We need the pin on which a guard roller turns. The roller fends stones off the lower edge of the tracked carrier's hull; there are four, so 160 pins a year.

The hull's side is an 8 mm plate with a 25.3 mm hole. From its outer face outward come a 4 mm collar and then the roller's hub, 60 mm wide. The hub holds two sealed 6205 bearings (25 x 52 x 15, inner ring 33.6 across) with a spacer tube between. A second 4 mm collar, bored 25.2, lies against the plate's inner face.

A knock can put 4 kN on the roller, 19 mm out from the plate. With the tracks and wheels on, tools reach only the inner end, from under the belly. The outer end faces mud and hose water.

A headed pin goes in from outside and is clamped from inside, where the tools are. I turn it from quenched and tempered 42CrMo4 and grind the bearing seat to 24.99 mm.

The seat is 73 mm long: hub, collar and plate make 72, and the last millimetre centres the inner collar. A nut on the M20 x 1.5 end, 16 mm long, then clamps the whole stack.

The 54 mm head covers the 52 mm bearing and keeps mud off its seal. A step 33 mm across and 1 mm high makes it press on the inner ring alone.

A 10 mm hexagon socket in the threaded end holds the pin while the nut is turned, so both tools work from the same side and the head stays smooth.

The knock bends the pin at 4,000 × 19 / 1,534 = 50 MPa.

The part in FreeCAD (millimetres):

```python
"""Roller pin. z runs outward from the outer end of the roller's hub; the hull plate's outer face is at z = -64."""

import math

import FreeCAD as App
import Part
from FreeCAD import Vector

LEAD = 0.5  # lead-in chamfer
BEARING_BORE = 25
BEARING_SEAT = BEARING_BORE - 0.01
HUB_W = 60
SLEEVE_D = 33
WASHER_T = 4
WASHER_STEP = 1
AXLE_THREAD = 20
AXLE_STUD = 16
AXLE_KEY, AXLE_KEY_L, AXLE_KEY_DRILL = 10, 10, (10.2, 12)  # a hexagon socket in the inner end holds the pin while its nut is turned
ROLLER_CAP_D, ROLLER_CAP_T = 54, 7
SIDE_T = 8
ROLLER_PIN_L = HUB_W + WASHER_T + SIDE_T + 1


def spun(*points):
    """Revolves a half section about Z. Corners are (diameter, z) or (diameter, z, chamfer)."""
    corners = [Vector(p[0] / 2, 0, p[1]) for p in points]
    outline = []
    for i, p in enumerate(points):
        if len(p) > 2:
            for neighbour in (corners[i - 1], corners[(i + 1) % len(corners)]):
                outline.append(corners[i] + (neighbour - corners[i]).normalize() * p[2])
        else:
            outline.append(corners[i])
    face = Part.Face(Part.makePolygon(outline + outline[:1]))
    return face.revolve(Vector(0, 0, 0), Vector(0, 0, 1), 360)


def blind_hole(d, z0, z1):
    """Drilled upward from z0, with the drill's cone."""
    hole = Part.makeCylinder(d / 2, z1 - z0, Vector(0, 0, z0))
    return hole.fuse(Part.makeCone(d / 2, 0, 0.3 * d, Vector(0, 0, z1)))


def hexagon(flats, z0, z1):
    r = flats / 2 / math.cos(math.radians(30))
    points = [Vector(r * math.cos(math.radians(60 * i)), r * math.sin(math.radians(60 * i)), z0) for i in range(6)]
    return Part.Face(Part.makePolygon(points + points[:1])).extrude(Vector(0, 0, z1 - z0))


def stud(z, way):
    """The M20 end of the pin, from the shoulder of its bearing seat at z."""
    return [(BEARING_SEAT, z, LEAD), (AXLE_THREAD, z), (AXLE_THREAD, z + way * AXLE_STUD, 1.5), (0, z + way * AXLE_STUD)]


def key_socket(z):
    """Drilled and broached, upward from z."""
    drilled = blind_hole(AXLE_KEY_DRILL[0], z, z + AXLE_KEY_DRILL[1])
    return drilled.fuse(hexagon(AXLE_KEY, z, z + AXLE_KEY_L))


pin = spun(*stud(-ROLLER_PIN_L, -1)[::-1], (BEARING_SEAT, 0), (SLEEVE_D, 0), (SLEEVE_D, WASHER_STEP), (ROLLER_CAP_D, WASHER_STEP), (ROLLER_CAP_D, ROLLER_CAP_T, 2), (0, ROLLER_CAP_T))
pin = pin.cut(key_socket(-ROLLER_PIN_L - AXLE_STUD))

result = pin.removeSplitter()
Part.show(result)
```
